This is the rotating body of a wheel hub motor, 1,000 a year. z runs along the axle, outward from the suspension arm's face; sizes in mm.

The bonded tyre has a 132.1 bore and spans z 52 to 102. A cover closes the outer end at z 97, with a 107.94 spigot from z 92 and six M4 screws on radius 58. Inside sit a bonded magnet ring, 107.94 outside, z 45 to 87; a 6204 bearing (47 outside), z 30 to 44; an encoder ring, bore 58, z 32 to 35; and a 40 × 7 shaft seal from z 11. The fixed windings reach in to z 41 at 90 diameter, their circuit board and its screws to z 35 at 94.

A splined brake hub with a 48 bore occupies z 15 to 26, held by six M4 countersunk screws on radius 35 from inside the shell. The fixed brake, 138 across, ends at z 25. The wheel carries up to 0.8 kN, with 30 N·m peak drive and 25 N·m braking. It runs warm, on indoor floors.

Nearly every neighbour needs to be concentric, so this is a turned part, made from both ends. 6061-T6 weighs about a third of steel, and the magnet ring brings its own steel.

A 6 mm back wall at z 26 to 32 clears the fixed brake by 1 mm and joins rim to bearing. Its sleeve, 47.96 mm, centres the brake hub and houses the seal. The rim wall is 12 mm thick, which leaves room for M4 threads 11 mm deep. A 134 mm shoulder stops the tyre at z 52.

The bore narrows from 108 to 98 mm at z 45. That step seats the magnets, and the recess behind it still clears the windings.

The bearing's outer ring turns with the shell, and aluminium grows more than steel when warm, so its seat is 0.025 mm tight. The outside of the same boss is 57.94 mm and centres the encoder ring on the bearing's axis. The brake hub's screw heads sink 0.3 mm below the wall's face, because the encoder ring lies over them.

CAD program (build123d, mm):

```python
"""Hub shell."""

import math
from build123d import *

TYRE_W = 50
TYRE_Y = 244  # inner face
RIM_D = 132
SPOKES = 6
HUB_SCREW_R = 58
HUB_Y = 192
TYRE_Z = (TYRE_Y - HUB_Y, TYRE_Y - HUB_Y + TYRE_W)
SLEEVE_D, SLEEVE_Z = 48, 11
SPLINE_SCREW_R, SPLINE_SCREW_SINK = 35, 0.3  # six M4 clamp the brake hub to the shell, and hold 90 N m by friction
SHELL_D, SHELL_Z, SHELL_BACK, RECESS_D = 134, (26, 97), 6, 98
SEAL = (28, 40, 7)
INNER_BEARING, INNER_BEARING_Z = (20, 47, 14), 30  # 6204-2RS
SEAT_PRESS = 0.025  # within a P7 seat (0.017 to 0.042 under size at 47), for C3 bearings: the outer rings turn, and the aluminium grows when warm
MAGNET_RING_D = 108
STACK_Z = (45, 87)
HUB_THREAD = 11
ENCODER_RING = (58, 78)
BEARING_BOSS_D = ENCODER_RING[0] - 0.06  # it centres the encoder ring
RUN = 0.04
CLEAR = {3: 3.4, 4: 4.5, 5: 5.5, 6: 6.6, 8: 9, 10: 11}  # clearance holes
FLAT_HEAD = 2.24  # ISO 10642 head over thread


def circle_points(radius, angles):
    return [(radius * math.cos(math.radians(a)), radius * math.sin(math.radians(a))) for a in angles]


def turned(*points):
    """A solid of revolution about z through (diameter, z) points."""
    with BuildPart() as solid:
        with BuildSketch(Plane.XZ):
            Polygon(*[(d / 2, z) for d, z in points], align=None)
        revolve()
    return solid.part


HUB_SCREWS, SPLINE_SCREWS = (circle_points(radius, range(0, 360, 360 // SPOKES)) for radius in (HUB_SCREW_R, SPLINE_SCREW_R))

(back, rim), seat, boss = SHELL_Z, INNER_BEARING[1] - SEAT_PRESS, INNER_BEARING_Z + INNER_BEARING[2]
with BuildPart() as shell:
    add(turned((SEAL[1] + 1, SLEEVE_Z), (SLEEVE_D - 1, SLEEVE_Z), (SLEEVE_D - RUN, SLEEVE_Z + 0.5), (SLEEVE_D - RUN, back), (SHELL_D - 2, back), (SHELL_D, back + 1), (SHELL_D, TYRE_Z[0]), (RIM_D, TYRE_Z[0]), (RIM_D, rim - 0.5), (RIM_D - 1, rim),
               (MAGNET_RING_D + 1, rim), (MAGNET_RING_D, rim - 0.8), (MAGNET_RING_D, STACK_Z[0]), (RECESS_D, STACK_Z[0]), (RECESS_D, back + SHELL_BACK), (BEARING_BOSS_D, back + SHELL_BACK), (BEARING_BOSS_D, boss),
               (seat + 1, boss), (seat, boss - 0.5), (seat, INNER_BEARING_Z), (SEAL[1] - 4, INNER_BEARING_Z), (SEAL[1] - 4, SLEEVE_Z + SEAL[2]), (SEAL[1], SLEEVE_Z + SEAL[2]), (SEAL[1], SLEEVE_Z + 0.5)))
    with Locations(*[(x, y, back + SHELL_BACK) for x, y in SPLINE_SCREWS]):
        CounterSinkHole(CLEAR[4] / 2, 4 * FLAT_HEAD / 2 + SPLINE_SCREW_SINK, counter_sink_angle=90)
    with Locations(*[(x, y, rim) for x, y in HUB_SCREWS]):
        Hole(4 / 2, HUB_THREAD)

result = shell.part
```
